Four hand-operated or indicator shafts pass through the front wall of an outdoor switchgear box. Each needs a bearing that also keeps rain out (IP54). One design serves all four: 8,000 a year.

- Datum: outer face of the wall. The wall is 3 mm sheet backed by 6 mm plate, reamed 22 mm, with three M4 threads on a 17 mm radius, tapped right through. Their screws have a locking and sealing coat on the thread.
- Shaft 13.95 mm, carrying its own O-ring 1 mm in front of the datum, which seals on a 14 mm bore.
- Circlip outside and shoulder inside are placed to suit the bearing.
- The nearest neighbouring shaft, with the same bearing, is 47.9 mm away.
- Worst load: 500 N on the shaft 57.5 mm in front of the datum, with a stop reaction of 1,950 N 12.75 mm behind it.
- Slow part turns, -40 to +40 °C, no greasing.

Brass C360 runs against a steel shaft without grease, does not rust and turns quickly from bar, which suits 8,000 a year.

The flange is 45 mm across, so two neighbours 47.9 mm apart still clear each other by 2.9 mm. It is 7 mm thick, and its 21.95 mm spigot reaches 10 mm back, right through the wall. Together they give a bore 17 mm long. If the two loads act opposite ways, the pressure at the bore's edges is about 95 MPa, which brass bar bears for a short tug.

A groove 2 mm wide with a 19.6 mm floor lies 0.5 to 2.5 mm behind the flange, inside the sheet's thickness. It squeezes a 1.5 mm O-ring to 1.2 mm against the reamed hole. Three 4.5 mm holes take the M4 screws. These lie outside the O-ring, so the coat on their threads keeps the rain out there.

CAD program (OpenSCAD, mm):

```openscad
// Shaft flange.

$fn = 96;

RUN = 0.05;
CLEAR_M4 = 4.5;
SHEET = 3;
FLANGE_D = 45;
FLANGE_T = 7;
FLANGE_SPIGOT = 22;
FLANGE_IN = 10;
FLANGE_SCREW_R = 17;
FLANGE_GROOVE = [19.6, 2];  // diameter, width
STUB_D = 14;
CHAMFER = 0.6;
eps = 0.01;

module flange_profile() {
    bore = STUB_D / 2;
    rim = FLANGE_D / 2;
    spigot = (FLANGE_SPIGOT - RUN) / 2;
    groove = FLANGE_GROOVE[0] / 2;
    groove_z = -(SHEET + FLANGE_GROOVE[1]) / 2;

    polygon([
        [bore + CHAMFER, -FLANGE_IN],
        [spigot - CHAMFER, -FLANGE_IN],
        [spigot, -FLANGE_IN + CHAMFER],
        [spigot, groove_z],
        [groove, groove_z],
        [groove, groove_z + FLANGE_GROOVE[1]],
        [spigot, groove_z + FLANGE_GROOVE[1]],
        [spigot, 0],
        [rim, 0],
        [rim, FLANGE_T - CHAMFER],
        [rim - CHAMFER, FLANGE_T],
        [bore + CHAMFER, FLANGE_T],
        [bore, FLANGE_T - CHAMFER],
        [bore, -FLANGE_IN + CHAMFER]
    ]);
}

module shaft_flange() {
    difference() {
        rotate_extrude() flange_profile();
        for (k = [0:2])
            rotate([0, 0, 60 + 120 * k])
                translate([FLANGE_SCREW_R, 0, -eps])
                    cylinder(d = CLEAR_M4, h = FLANGE_T + 2 * eps);
    }
}

shaft_flange();
```
